A servo motor's front ball bearing sits in a bore of the aluminium flange and must be held there from behind.
- Bearing: 6209, 85 mm outside. Its outer ring's rear face is the datum and stands 0.3 mm proud of the flange's hub. Only the outer ring may be touched; ring and seal turn or flex inside 73 mm diameter.
- Four M5 screws come through the flange from the front, on a 95 mm circle, 90 degrees apart. Their tips end 5 mm behind the datum. They are tightened to 2.5 N m.
- Thrust on the bearing: 490 N rearward.
- Between radii of 51 and 69 mm, the winding's insulation starts 6 mm behind the datum.
- The shaft's 54 mm shoulder turns inside.
- 4,000 a year.

The screws already arrive from the front, so the simplest retainer is a flat ring that is also their nut. I cut it by laser from 5 mm S355, then drill and tap four M5 holes on the 95 mm circle. Five millimetres gives one diameter of thread, ends flush with the screw tips and stays 1 mm clear of the winding's insulation.

The 76 mm bore leaves the ring bearing on the outer race alone, and clears the turning shoulder by 11 mm all round. The outside is 108 mm, so 4 mm of steel remains beyond each hole.

Each screw pulls about 2.5/(0.2 × 0.005) = 2,500 N. The four together clamp with 10 kN, against a thrust of 490 N. The bearing stands 0.3 mm proud, so this force goes into the race and not the flange. Zinc plating keeps the steel from rusting.

The part in CadQuery (millimetres):

```python
"""Bearing retainer."""

import cadquery as cq

CAP_SCREW_R = 47.5
RETAINER_D, RETAINER_BORE, RETAINER_T = 108, 76, 5

result = (
    cq.Workplane("XY")
    .circle(RETAINER_D / 2)
    .circle(RETAINER_BORE / 2)
    .extrude(RETAINER_T)
    .faces(">Z")
    .workplane(origin=(0, 0, RETAINER_T))
    .polarArray(CAP_SCREW_R, 45, 360, 4)
    .hole(5)
)
```
